The slip clutch in an electric hand is set on the bench by a nut and must keep that setting for life. This part locks the nut.
- Shaft: M9 × 0.75 with two opposite flats, 7 mm apart.
- Nut: thin hexagon, 12 mm across flats, 2 mm thick.
- Under the nut lies a clutch plate 22 mm across, keyed to the same flats with 0.03 mm of play. The plate must carry all the clutch's torque and this part none.
- The stack is clamped with 1,000 N by three disc springs, compressed by 0.72 mm in all.
- A fixed bush flange stands 3.1 mm above the plate; nothing may reach it.
- The nut must turn freely until it is set, and then be locked with hand tools.
- 2,000 a year.

A washer keyed to the shaft and bent up against the nut locks it without touching the thread. It is laser-cut from 0.61 mm stainless 304, which stays bent.

The hole is 7.2 mm across its flats. With 0.2 mm of play against the plate's 0.03 mm, the plate meets the shaft first and takes the torque. The sides are cut to 12 mm, level with the nut's flats. From each rises a tab 4 mm wide, flat at first and bent up after setting. It is bent to 100 degrees on a 0.3 mm radius, so its tip bears on the nut. The tabs end about level with the nut's top, clear of the flange.

The price is a stepped setting. The tabs fit the nut only at every sixth of a turn, or 0.125 mm, about a sixth of the springs' compression.

CAD program (CadQuery, mm):

```python
"""Tab washer. Keyed to the shaft with more play than the plates have, it carries none of their torque; its tabs are bent against the nut once that is set."""

import math
import cadquery as cq

RUN = 0.03  # hole over shaft in running fits
CLUTCH_D = 9
CLUTCH_FLATS = 7
CLUTCH_NUT_FLATS = 12
WASHER_D, WASHER_THICK, WASHER_PLAY, WASHER_TAB_WIDTH, WASHER_TAB_RADIUS, WASHER_TAB_ANGLE = 14, 0.61, 0.2, 4, 0.3, 100


def keyed_hole(d, flats, depth, play=RUN):
    """For a shaft with two flats, which face along Y."""
    return (
        cq.Workplane("XY")
        .circle(d / 2 + 0.1)
        .extrude(depth)
        .intersect(cq.Workplane("XY").rect(2 * d, flats + play).extrude(depth))
    )


def bend_point(radius, angle):
    """A point on the tab's bend, the angle counted from where the bend leaves the washer."""
    a = math.radians(angle)
    return radius * math.sin(a), WASHER_TAB_RADIUS + WASHER_THICK - radius * math.cos(a)


WASHER_TAB = WASHER_TAB_RADIUS * math.tan(math.radians(180 - WASHER_TAB_ANGLE))  # its tip touches the nut
WASHER_TAB_OUTER = WASHER_TAB_RADIUS + WASHER_THICK

tab = (
    cq.Workplane("YZ", origin=(0, CLUTCH_NUT_FLATS / 2, 0))
    .moveTo(0, 0)
    .threePointArc(bend_point(WASHER_TAB_OUTER, WASHER_TAB_ANGLE / 2), bend_point(WASHER_TAB_OUTER, WASHER_TAB_ANGLE))
    .polarLine(WASHER_TAB, WASHER_TAB_ANGLE)
    .polarLine(WASHER_THICK, WASHER_TAB_ANGLE + 90)
    .lineTo(*bend_point(WASHER_TAB_RADIUS, WASHER_TAB_ANGLE))
    .threePointArc(bend_point(WASHER_TAB_RADIUS, WASHER_TAB_ANGLE / 2), (0, WASHER_THICK))
    .close()
    .extrude(WASHER_TAB_WIDTH / 2, both=True)
)

washer = (
    cq.Workplane("XY")
    .circle(WASHER_D / 2)
    .extrude(WASHER_THICK)
    .intersect(cq.Workplane("XY").rect(2 * WASHER_D, CLUTCH_NUT_FLATS).extrude(WASHER_THICK))
    .cut(keyed_hole(CLUTCH_D, CLUTCH_FLATS, WASHER_THICK, WASHER_PLAY))
    .union(tab)
    .union(tab.rotate((0, 0, 0), (0, 0, 1), 180))
)

result = washer
```
